This is the flexible body of a suction cup that lifts food at -20 to 150 °C, and 200,000 are needed a year. Measured down from the flat 15 mm shoulder of its fitting, a stem 5.6 to 6 mm across carries a 7 mm barb with its back at 5.4 mm, a rigid closed ring of 10.8 mm bore surrounds the neck from 2.4 to 4.5 mm, and the free lip may reach 26 mm and seal on a patch 24 mm across. The body must carry 2.9 N at 20 kPa below atmosphere and 8.6 N at 60 kPa once drawn up, close by 10.6 mm at one edge on sloping goods, press on them with no more than 3 N at 8 mm of travel, and open again when vented.

Hot food calls for silicone, here 50 Shore A, compression moulded in two halves around a one-piece core. The core forms the bore and the lip's inner face, so neither seal has a seam.

Four folds at 4 mm pitch close by about 11.6 mm; three would give 8.8 mm. The walls are 0.6 mm thick, for an estimated 0.17 N/mm, or 1.4 N at 8 mm. Bands at the 20.2 mm crests and upper roots of 14.4 mm give depth against going oval. The openings inside those roots are 12 mm, so the rubber stretches by about half to leave the core.

The lowest root is wider, because the work keeps it round. The lip thins to a 0.4 mm rim.

At the neck, a 5 mm bore grips the stem, and a 0.9 mm roof catches the barb. The ring's groove has 0.5 mm corner radii, so that the collar can be pulled through the ring without a notch to start a tear.

The model, in CadQuery:

```python
"""Bellows. The lip lies on the work at z = 0, and the fitting's shoulder is at z = 23."""

import math
import cadquery as cq

HEIGHT = 23
LIP_D = 20
COLLAR_D = 15  # seats on the shoulder of a size 20 cup fitting (M5, G1/8 or 1/8 NPT)
BORE_D = 5  # seals on that fitting's barbed stem: one of 5.6 to 6.7 squeezes the neck 10 to 30% against the ring
COLLAR_H = 2.4
COLLAR_EDGE_R = 0.3
BORE_EDGE_R = 0.3  # lead-in for the stem
GROOVE_D = 10.8  # the neck inside the ring, which backs the bore against the stem's barb
GROOVE_H = 2.1
GROOVE_R = 0.5  # no notch where the collar is pulled through the ring
SHOULDER_D = 14.8
ROOF_T = 0.9  # flat roof, behind which the stem's barb catches
FOLDS = 4
FOLD_PITCH = 4
CREST_D = 20.2
BAND_H = 1.2
BAND_W = 0.8
BAND_EDGE_R = 0.2
BAND_BLEND_R = 0.5  # where a cone meets its band: stretched at every stroke, so no notch
ROOT_D = 13.8  # where the cones meet, before rounding; it leaves an opening of 12
FOLD_R = 0.3  # at the roots and the roof
CREASE_R = 0.2  # inside the crests, which the stroke presses shut
WALL = 0.6
LIP_H = 2.4
LIP_ROOT_D = 15  # the work keeps this root round, so it stays wide: a mouth of 13.4
LIP_RIM_H = 0.4
LIP_LAND = 0.25  # the flat that meets the work first
SEAM_W = 0.2
SEAM_H = 0.05
GROOVE_TOP = HEIGHT - COLLAR_H
GROOVE_Z = GROOVE_TOP - GROOVE_H
ROOF_Z = GROOVE_Z - ROOF_T
ROOT_Z = [LIP_H + k * FOLD_PITCH for k in range(FOLDS)]
ROOT_R = [LIP_ROOT_D / 2] + [ROOT_D / 2] * (FOLDS - 1)
CREST_Z = [z + FOLD_PITCH / 2 for z in ROOT_Z]
BAND_R = CREST_D / 2 - BAND_W
SLOPES = [math.atan2((FOLD_PITCH - BAND_H) / 2, BAND_R - r) for r in ROOT_R]
INNER_ROOT_R = [r - WALL / math.sin(slope) for r, slope in zip(ROOT_R, SLOPES)]
INNER_CREST_R = INNER_ROOT_R[-1] + FOLD_PITCH / 2 / math.tan(SLOPES[-1])
ROOF_R = INNER_CREST_R - (ROOF_Z - CREST_Z[-1]) / math.tan(SLOPES[-1])
MOUTH_R = BORE_D / 2 + BORE_EDGE_R + SEAM_H


def half_section(corners):
    """An outline on the XZ plane through corners of (radius, height, rounding)."""
    points = [cq.Vector(r, 0, z) for r, z, _ in corners]
    face = cq.Face.makeFromWires(cq.Wire.makePolygon(points, close=True))
    for point, (_, _, rounding) in zip(points, corners):
        if rounding:
            corner = min(face.Vertices(), key=lambda v: (v.Center() - point).Length)
            face = face.fillet2D(rounding, [corner])
    return cq.Workplane("XZ").add(face.outerWire()).toPending()


def skin_section():
    """The outside of the bellows, from the lip up."""
    corners = [(0, 0, 0), (LIP_D / 2, 0, 0), (LIP_D / 2, LIP_RIM_H, BAND_EDGE_R)]
    for radius, root, crest in zip(ROOT_R, ROOT_Z, CREST_Z):
        under, over = crest - BAND_H / 2, crest + BAND_H / 2
        corners += [
            (radius, root, FOLD_R),
            (BAND_R, under, BAND_BLEND_R),
            (CREST_D / 2, under, BAND_EDGE_R),
            (CREST_D / 2, over, BAND_EDGE_R),
            (BAND_R, over, BAND_BLEND_R),
        ]
    corners += [
        (SHOULDER_D / 2, GROOVE_Z, 0),
        (GROOVE_D / 2, GROOVE_Z, GROOVE_R),
        (GROOVE_D / 2, GROOVE_TOP, GROOVE_R),
        (COLLAR_D / 2, GROOVE_TOP, BAND_EDGE_R),
        (COLLAR_D / 2, HEIGHT, COLLAR_EDGE_R),
        (0, HEIGHT, 0),
    ]
    return half_section(corners)


def air_section():
    """The air's way: the lip's sealing cone, the hollow folds, the roof and the bore."""
    corners = [(0, 0, 0), (LIP_D / 2 - LIP_LAND, 0, 0)]
    for radius, root, crest in zip(INNER_ROOT_R, ROOT_Z, CREST_Z):
        corners += [(radius, root, FOLD_R), (INNER_CREST_R, crest, CREASE_R)]
    corners += [
        (ROOF_R, ROOF_Z, FOLD_R),
        (BORE_D / 2, ROOF_Z, BORE_EDGE_R),
        (BORE_D / 2, HEIGHT, BORE_EDGE_R),
        (MOUTH_R, HEIGHT, 0),
        (MOUTH_R, HEIGHT + SEAM_H, 0),
        (0, HEIGHT + SEAM_H, 0),
    ]
    return half_section(corners)


def seam():
    """The outline on the parting plane, a little proud of the skin."""
    above_rim = (
        cq.Workplane("XZ")
        .moveTo(0, LIP_RIM_H)
        .rect(CREST_D, HEIGHT, centered=False)
        .extrude(SEAM_W, both=True)
    )
    groove = (
        cq.Workplane("XZ")
        .moveTo(0, GROOVE_Z - SEAM_W)
        .rect(CREST_D, GROOVE_H + 3 * SEAM_W, centered=False)
        .extrude(SEAM_W, both=True)
    )
    return (
        skin_section()
        .offset2D(SEAM_H)
        .extrude(SEAM_W / 2, both=True)
        .intersect(above_rim)
        .cut(groove)
        .mirror("YZ", union=True)
    )


result = (
    skin_section()
    .revolve(360, (0, 0, 0), (0, 1, 0))
    .union(seam())
    .cut(air_section().revolve(360, (0, 0, 0), (0, 1, 0)))
)
```
